- Right side plate of a toy's clockwork: it carries one end of every shaft.
- Positions are (back, up) from the winding arbor's axis, in mm.
- Journals: arbor 3.0 at (0, 0); axle 3.0 at (−14, −25.8); gear shafts 1.4 at (−3.56, −13.02), 1.2 at (7.46, −19.91), (10.12, −9.24) and (14.60, 0.81); rollers 1.7 at (14, −29.8); fixed rod 1.5 at (18.5, −19.5).
- Pillar tenons: 1.8 at (−9.07, 11.69), (10, 9.7), (−2.5, −28.3).
- Mainspring: 8 mm wide, 0.3 mm off the inner face, radius up to 12.5 when run down. It pulls the first pillar with 5.8 N, needs oil, and must not spread into the gear shafts.
- Housing: front wall at −20.8; back wall at 21.8, slotted at heights −26.3 and −15.3; floor at −32.9, slotted at −17.
- 50,000 a year.

All shaft positions depend on this plate, so its pivot holes are pierced in one stroke of a progressive die. It is 0.5 mm DC01, tumbled and blackened. Pivots get 0.1 mm of play, pillar tenons 0.05.

The outline, 42.2 × 46.8 mm, fills the housing from front to back. Two tabs go through the back wall and one through the floor, and are folded over, so the motor cannot pitch when wound.

Three lugs, 3 mm wide, are bent inward at 12.3 mm from the arbor, on the side where the shafts lie. They stand 5.4 mm off the plate, over more than half the ribbon's width, and keep the opening coils off the shafts. The nearest shaft's surface is at 12.5 mm, so lugs at 12.6 mm would stand 0.1 mm too far out, and a coil could brush it. Where the lugs stand, the run-down coils reach only 12.1 mm, which leaves 0.2 mm free. If these coils lean out between two lugs, they reach 12.4 mm, still 0.1 mm short of the shaft.

Two 8 mm holes let oil in. The one above the arbor lies over the spring; the front one, centred 15.2 mm from the arbor, bares only the outer 0.8 mm of the coils, and only when they have run down.

The model, in build123d:

```python
"""Right plate. x points to the toy's left, y to its back and z up from the ground it stands on; the arbor's axis, from which the brief measures, is at y = -2.5, z = 36.3."""

import math
from build123d import *

TIN = 0.24
TAB_W, TAB_LAP, TAB_TIP_R = 3, 2.2, 1
LEG_FRONT = -23.5
LEG_BACK = 19.5
LEG_EDGE_R = 0.3
RELIEF = 0.5
BASE_Z = 3.2
WALL_Z = BASE_Z + 2 * TIN
WHEEL_R = 10.5
AXLE = (-16.5, WHEEL_R)
AXLE_D = 3
HEEL_ROD = (16, 16.8)
ROD_D = 1.5
ARBOR, KEY_ANGLE = (-2.5, 36.3), 11
STEM_D = 3
PLATE_T, PLATE_X, PLATE_TOP, PLATE_CHAMFER = 0.5, 13.8, 50.5, 10
PLATE_TABS_Z, PLATE_TAB_Y, OIL_HOLES = (10, 21), -19.5, [((-17.5, 38.5), 8), ((-2.5, 44.5), 8)]
PIVOT_PLAY = 0.1
SLIP = 0.05
PILLAR_D = 2.5
PILLAR_TENON = 1.8
PILLARS = [(7.5, 46), (-5, 8)]
SECOND_PIVOT = 1.4
FAST_PIVOT = 1.2
MODULE = 0.5
MAIN_TEETH, SECOND_PINION, SECOND_TEETH, AXLE_PINION, FAST_TEETH, FAST_PINION = 44, 10, 44, 22, 36, 8
THIRD_BEARING, FOURTH_BEARING, GOVERNOR_BEARING = -32, 76, 66
TAIL = (11.5, 6.5)
TAIL_PIVOT = 1.7
SEAT_D = 6.4
SPRING_T = 0.25
SPRING_START = 50
SPRING_HALF_TURNS, SPRING_STEP, SPRING_TAIL, SPRING_EYE = 34, 0.265, 5.5, 320
GUARD_R, GUARD_W, GUARD_H, GUARD_ANGLES = 12.3, 3, 5, (218, 288, 342)


def polar(centre, radius, angle):
    return centre[0] + radius * math.cos(math.radians(angle)), centre[1] + radius * math.sin(math.radians(angle))


def bearing(a, b):
    return math.degrees(math.atan2(b[1] - a[1], b[0] - a[0]))


def centres(wheel, pinion):
    """Backlash and root clearance let a pair run from 0.15 under this distance to 0.15 over it."""
    return MODULE * (wheel + pinion) / 2


FIRST_SPAN, SECOND_SPAN, TRAIN_SPAN = centres(MAIN_TEETH, SECOND_PINION), centres(SECOND_TEETH, AXLE_PINION), math.dist(ARBOR, AXLE)
SECOND = polar(ARBOR, FIRST_SPAN, bearing(ARBOR, AXLE) + math.degrees(math.acos((FIRST_SPAN**2 + TRAIN_SPAN**2 - SECOND_SPAN**2) / (2 * FIRST_SPAN * TRAIN_SPAN))))
THIRD = polar(SECOND, centres(SECOND_TEETH, FAST_PINION), THIRD_BEARING)
FOURTH = polar(THIRD, centres(FAST_TEETH, FAST_PINION), FOURTH_BEARING)
GOVERNOR = polar(FOURTH, centres(FAST_TEETH, FAST_PINION), GOVERNOR_BEARING)
ARBOR_ANGLE = KEY_ANGLE + 45


def spring_arcs():
    """Centre, radius, start angle and sweep of each arc of the ribbon's middle line: the half turns from the arbor outward and, after a straight tail, the eye."""
    point, arcs = polar((0, 0), (SEAT_D + SPRING_T) / 2, SPRING_START), []
    for k in range(SPRING_HALF_TURNS):
        radius, start = (SEAT_D + SPRING_T) / 2 + k * SPRING_STEP, SPRING_START + k * 180
        arcs.append((polar(point, -radius, start), radius, start, 180))
        point = polar(point, -2 * radius, start)
    eye = (PILLAR_D + SLIP + SPRING_T) / 2
    return [*arcs, (polar(polar(point, SPRING_TAIL, start - 90), -eye, start), eye, start, -SPRING_EYE)]


EYE = spring_arcs()[-1][0]
ANCHOR = polar(ARBOR, math.hypot(*EYE), bearing((0, 0), EYE) + ARBOR_ANGLE)


def tongue(width, length, t):
    """The rounded end of a tab: from the YZ plane along +X, lying on XY."""
    with BuildPart() as end:
        with BuildSketch() as outline:
            Rectangle(length, width, align=(Align.MIN, Align.CENTER))
            fillet(outline.vertices().group_by(Axis.X)[-1], TAB_TIP_R)
        extrude(amount=t)
    return end.part


def knee(width, t, bend, angle=90):
    """A bend that leaves XY along +Z, with its inner face on YZ, and turns toward +X."""
    with BuildPart() as piece:
        with BuildSketch():
            Rectangle(t, width, align=(Align.MAX, Align.CENTER))
        revolve(axis=Axis((bend, 0, 0), (0, 1, 0)), revolution_arc=angle)
    return piece.part


def tab(folded, rise=TIN, width=TAB_W, t=TIN, bend=TIN, lap=TAB_LAP):
    """A tab that leaves its piece along +Z with its inner face on YZ. Past the slot, at z = rise, it is folded toward +X."""
    with BuildPart() as piece:
        if not folded:
            add(Rot(0, -90, 0) * tongue(width, rise - bend + math.pi / 2 * (bend + t / 2) + lap, t))
        else:
            if rise > bend:
                Box(t, width, rise - bend, align=(Align.MAX, Align.CENTER, Align.MIN))
            add(Pos(0, 0, rise - bend) * knee(width, t, bend))
            add(Pos(bend, 0, rise) * tongue(width, lap, t))
    return piece.part


def root(origin, way, fold):
    """Where a tab starts: it leaves along way and is folded toward fold."""
    return Plane(origin=origin, z_dir=way, x_dir=fold).location


def plate_tab_roots(side):
    return [root((side * PLATE_X, LEG_BACK - TIN, z), (0, 1, 0), (-side, 0, 0)) for z in PLATE_TABS_Z]


def plate_base_root(side):
    return root((side * PLATE_X, PLATE_TAB_Y, WALL_Z), (0, 0, -1), (-side, 0, 0))


PLATE_HOLES = [
    *((at, pivot + PIVOT_PLAY) for at, pivot in ((ARBOR, STEM_D), (AXLE, AXLE_D), (HEEL_ROD, ROD_D), (SECOND, SECOND_PIVOT), (THIRD, FAST_PIVOT), (FOURTH, FAST_PIVOT), (TAIL, TAIL_PIVOT))),
    *((at, PILLAR_TENON + SLIP) for at in (ANCHOR, *PILLARS)),
    *OIL_HOLES,
]


def motor_plate(side, governor_pivot, folded):
    front, rear, bottom = LEG_FRONT + TIN + LEG_EDGE_R, LEG_BACK - TIN, WALL_Z
    with BuildPart() as plate:
        with BuildSketch(Plane.YZ.offset(side * PLATE_X)) as outline:
            with Locations((front, bottom)):
                Rectangle(rear - front, PLATE_TOP - bottom, align=Align.MIN)
            chamfer(outline.vertices().group_by(Axis.Y)[-1], PLATE_CHAMFER)
            fillet(outline.vertices(), 0.8)
            for at, diameter in (*PLATE_HOLES, (GOVERNOR, governor_pivot + PIVOT_PLAY)):
                with Locations(at):
                    Circle(diameter / 2, mode=Mode.SUBTRACT)
        extrude(amount=side * PLATE_T)
        with Locations(*plate_tab_roots(side)):
            add(tab(folded, t=PLATE_T))
        with Locations(plate_base_root(side)):  # folded under the base, it holds the motor's front down
            add(tab(folded, rise=WALL_Z - BASE_Z, t=PLATE_T))
    return plate.part


folded = True

bend = 0.4
guards = [root((-PLATE_X, *polar(ARBOR, GUARD_R + PLATE_T + bend, a)), (0, *polar((0, 0), -1, a)), (1, 0, 0)) for a in GUARD_ANGLES]
with BuildPart() as plate:
    add(motor_plate(-1, FAST_PIVOT, folded))
    for guard in guards:  # lugs that keep the opening spring off the shafts
        with Locations(guard * Pos(0, 0, -RELIEF)):
            Box(3 * PLATE_T, GUARD_W + 2.4 * PLATE_T, GUARD_H + 2.2, align=(Align.CENTER, Align.CENTER, Align.MIN), mode=Mode.SUBTRACT)
            Box(PLATE_T, GUARD_W, RELIEF, align=(Align.MAX, Align.CENTER, Align.MIN))
        with Locations(guard):
            add(tab(True, rise=bend, width=GUARD_W, t=PLATE_T, bend=bend, lap=GUARD_H))

result = plate.part
```
